Design the gripping end of a robot thumb. It presses objects with 15 N and should hold smooth cups and tools without marking them. Skin oils and dust reach it; water does not. We build 1,000 a year.

It goes over a metal core 8.4 mm thick. From the end joint, with x toward the tip and y toward the pad, the core tapers from a 2.9 mm radius at (0, 0) to a 2.2 mm radius at (17, −2.2). A second eye of 2.2 mm radius lies behind the joint at (−5.8, −4.3).

The previous segment holds the joint between two round ears of 3.9 mm radius, outside the core. The tip turns between them through about 24° and must not rub. That segment is about 16 mm wide here, and the thumb should end no more than 27 mm beyond the joint.

Grip on smooth things wants a soft face with some depth, so the tip is a solid rubber cap and not a thin skin. NBR tolerates skin oils. It is moulded round a blade shaped like the core, which leaves the pocket in one shot.

The core ends at x 19.2 and the cap at 23.6, so 4.4 mm of rubber covers the end. About 4 mm lies over the core under the pad, where the 15 N acts, and 2.8 mm on each side near the joint, thinning to about 1.7 mm at the core's end. That lets the face settle round an edge before the metal is felt.

The outside is 14 mm wide, close to the previous segment, and closes in a round dome with no corner to catch. Around the joint the rubber is cut back to x 4.3, which clears the 3.9 mm ears by 0.4 mm; on the back it runs on to about x −1.4. The pocket matches the core's outline and is open toward the joint, so the cap pushes on from the front and is bonded.

The part in CadQuery (millimetres):

```python
"""Thumb tip."""

import math
import cadquery as cq

FULL = 2.8
TIP_ANGLE = 22
TIP_LUG = (-3.8, -6.2)  # core's second eye from the joint, in the previous segment's axes; turned back by TIP_ANGLE it lies at (-5.8, -4.3)
TIP_CORE_W = 8.4
THUMB_TIP = ((-3, -10, 4.5, 7), (5, -9.4, 5, 7), (11.5, -8.6, 5, 6.8), (17, -7.6, 3.8, 6.3))
THUMB_TIP_L = 23.6


def turned(point, angle):
    (x, y), a = point, math.radians(angle)
    return x * math.cos(a) - y * math.sin(a), x * math.sin(a) + y * math.cos(a)


def belt(plane, circles):
    """The outline of a belt laid anticlockwise round circles (x, y, r)."""
    normals = [
        math.atan2(v - y, u - x) - math.acos((r - q) / math.hypot(u - x, v - y))
        for (x, y, r), (u, v, q) in zip(circles, circles[1:] + circles[:1])
    ]

    def on(circle, t):
        x, y, r = circle
        return x + r * math.cos(t), y + r * math.sin(t)

    path = plane.moveTo(*on(circles[0], normals[-1]))
    for k, circle in enumerate(circles):
        start, end = normals[k - 1], normals[k]
        sweep = (end - start) % math.tau
        if k:
            path = path.lineTo(*on(circle, start))
        path = path.threePointArc(on(circle, start + sweep / 2), on(circle, end))
    return path.close()


def section(x, y0, y1, z, full, spans=12):
    """A full oval across X, widest at z = 0."""
    y, half, edges = (y0 + y1) / 2, (y1 - y0) / 2, []
    turns = [k * math.pi / 400 for k in range(401)]
    reach = [(abs(math.cos(t)) ** full + abs(math.sin(t)) ** full) ** (-1 / full) for t in turns]
    for side in (1, -1):
        fine = [
            cq.Vector(x, y + half * r * math.cos(t), side * z * r * round(math.sin(t), 12))
            for t, r in zip(turns, reach)
        ]
        run = [0]
        for a, b in zip(fine, fine[1:]):
            run.append(run[-1] + (b - a).Length)
        points = [fine[0]]
        for k in range(1, spans):
            s = run[-1] * k / spans
            i = max(j for j, length in enumerate(run[:-1]) if length <= s)
            points.append(fine[i] + (fine[i + 1] - fine[i]) * ((s - run[i]) / (run[i + 1] - run[i])))
        points.append(fine[-1])
        ways = [cq.Vector(0, 0, way * side * run[-1] / spans) for way in (1, -1)]
        edges.append(
            cq.Edge.makeSpline(points, tangents=ways, parameters=[float(k) for k in range(spans + 1)], scale=False)
        )
    return cq.Wire.assembleEdges(edges)


def even(rows, count):
    """Rows at even steps, on curves that pass through the given ones without overshoot."""
    steps = [math.hypot(b[0] - a[0], max(abs(v - u) for u, v in zip(a[1:4], b[1:4]))) for a, b in zip(rows, rows[1:])]
    rates = [[(v - u) / h for u, v in zip(a, b)] for a, b, h in zip(rows, rows[1:], steps)]
    slopes = [
        rates[0],
        *([2 * p * q / (p + q) if p * q > 0 else 0 for p, q in zip(a, b)] for a, b in zip(rates, rates[1:])),
        rates[-1],
    ]
    out = []
    for i in range(count):
        s, k = i * sum(steps) / (count - 1), 0
        while k < len(steps) - 1 and s > steps[k]:
            s, k = s - steps[k], k + 1
        t, h = s / steps[k], steps[k]
        out.append([
            (1 + 2 * t) * (1 - t) ** 2 * a + t * (1 - t) ** 2 * h * p + t * t * (3 - 2 * t) * b + t * t * (t - 1) * h * q
            for a, b, p, q in zip(rows[k], rows[k + 1], slopes[k], slopes[k + 1])
        ])
    return out


def limb(rows, count):
    """A finger's or thumb's body through rows (x, back, palm side, half width, fullness)."""
    return cq.Workplane(obj=cq.Solid.makeLoft([section(*r) for r in even(rows, count)]))


def domed(rows, tip, lean, full):
    """Rows closed by a round end at x = tip; a positive lean takes it toward the pad, a negative one toward the back."""
    x, y0, y1, z = rows[-1]
    y, half = (y0 + y1) / 2, (y1 - y0) / 2
    out = [(*row, full) for row in rows]
    for f in (0.97, 0.9, 0.8, 0.65, 0.5, 0.3, 0.12):
        d = (tip - x) * math.sqrt(1 - f * f)
        out.append((x + d, y + lean * d - f * half, y + lean * d + f * half, f * z, 2 + (full - 2) * f))
    return out


# clears the ears
ears = (
    cq.Workplane("XY")
    .workplane(offset=-9)
    .polyline([(-6, -13), (-1.8, -13), (-0.6, -4.3), (4.3, -4.3), (4.3, 8), (-6, 8)])
    .close()
    .extrude(18)
    .edges(cq.selectors.NearestToPointSelector((-0.6, -4.3, 0)))
    .fillet(0.4)
    .edges(cq.selectors.NearestToPointSelector((4.3, -4.3, 0)))
    .fillet(4.2)
)

thumb_core = belt(
    cq.Workplane("XY").workplane(offset=-TIP_CORE_W / 2),
    [(*turned(TIP_LUG, -TIP_ANGLE), 2.2), (17, -2.2, 2.2), (0, 0, 2.9)],
).extrude(TIP_CORE_W)

result = limb(domed(THUMB_TIP, THUMB_TIP_L, -0.2, FULL), 24).cut(ears).cut(thumb_core)
```
